Owners of a small tracked vehicle change its battery between runs, without tools, through the tail. The cover for that opening sits on the tub's flat rear face, between two fins 63 apart. From that face and the ground: the deck ends at height 73 at the face and its slope runs on to height 53.6, 31.5 behind. Two magnets, 6 x 3, lie flush in the face at height 58, 26 either side of centre. Below, a ledge at height 14 ends in a lip 2.4 high that starts 5.8 behind the face. The pack stands 10 out of the face between heights 30 and 46, and its leads loop out to 20 between heights 39 and 61. A squeezed foam pad at the pack's front end presses it rearward all the time. The pack must not slide out when the vehicle accelerates or climbs. Fifty a year.

Magnets hold well against a straight pull but poorly against sliding or a push from low down. So the hatch stands on the ledge, and a toe 5.5 deep sits between the face and the lip. The battery pushes on the rib at about height 34, so the toe, at 15, takes 56% of the push and the magnets, at 58, hold the other 44%. To open it, the owner lifts it 3 mm and draws it back.

The body is a hollow wedge, 62.4 wide, which leaves 0.3 to each fin and carries on the deck's slope. Walls are 2, and the hollow leaves room for the looped leads. A rib 4 wide ends 10 behind the face, just at the pack's end, and keeps it in.

Two solid corners hold magnets of the same size in 6.2 seats, 3 deep, opposite those in the tub. In PLA it prints with its open face on the bed and supports inside, under the rib and the lower wall, which leans 53° from upright.

The part in CadQuery (millimetres):

```python
"""Hatch. The tail piece. Its toe stands between the tub's rear face and the ledge's lip.
x runs rearward, with the tub's rear face at x = 82.5; z is the height above the ground."""

import cadquery as cq

FIT = 0.2
WALL = 2
MAGNET_D, MAGNET_T = 6, 3
SKIRT_Z = 53
DECK_Z = 82
SKIRT_EDGE = 0.6
TAIL_X = 114
DECK_REAR = 68
HATCH_Y, REAR_X = 31.5, 82.5
DECK_SCREW_Y = 26
MAGNET_Y = DECK_SCREW_Y
MAGNET_Z = 58
LIP_T = 1.5
HATCH_FOOT, TOE_H = (88, 14), 3
BATTERY_H = 16
BATTERY_Z = 30
BATTERY_GRIP = 10
BATTERY_END = REAR_X + BATTERY_GRIP


def block(xs, ys, zs):
    size = [abs(b - a) for a, b in (xs, ys, zs)]
    return cq.Workplane("XY").box(*size).translate((sum(xs) / 2, sum(ys) / 2, sum(zs) / 2))


def bore(point, d, depth, lead):
    """A hole from point along x, with a lead-in at its mouth."""
    return (
        cq.Workplane("XY", origin=point)
        .polyline([(0, 0), (0, d / 2 + lead), (lead, d / 2), (depth, d / 2), (depth, 0)])
        .close()
        .revolve(360, (0, 0), (1, 0))
    )


edge = DECK_Z - (DECK_Z - SKIRT_Z - SKIRT_EDGE) * (REAR_X - DECK_REAR) / (TAIL_X - DECK_REAR)
side_view = [
    (REAR_X, HATCH_FOOT[1]),
    HATCH_FOOT,
    (HATCH_FOOT[0], HATCH_FOOT[1] + TOE_H),
    (TAIL_X, SKIRT_Z - LIP_T),
    (TAIL_X, SKIRT_Z + SKIRT_EDGE),
    (REAR_X, edge),
]
half = HATCH_Y - 0.3
hatch = cq.Workplane("XZ").polyline(side_view).close().extrude(half, both=True)

room = (
    cq.Workplane("XZ")
    .polyline([
        (REAR_X - 5, HATCH_FOOT[1]),
        (HATCH_FOOT[0] - 2.3, HATCH_FOOT[1]),
        *side_view[3:],
        (REAR_X - 5, edge),
    ])
    .close()
    .offset2D(-WALL, "intersection")
    .extrude(half - WALL, both=True)
)
for side in (-1, 1):
    room = room.cut(block((REAR_X, TAIL_X), (side * (MAGNET_Y - 5), side * half), (MAGNET_Z - 5, DECK_Z)))
# A rib keeps the battery in
room = room.cut(block((BATTERY_END, TAIL_X), (3, 7), (HATCH_FOOT[1], BATTERY_Z + BATTERY_H / 2)))

hatch = hatch.cut(room)
for side in (-1, 1):
    hatch = hatch.cut(bore((REAR_X, side * MAGNET_Y, MAGNET_Z), MAGNET_D + FIT, MAGNET_T, 0.3))

result = hatch
```
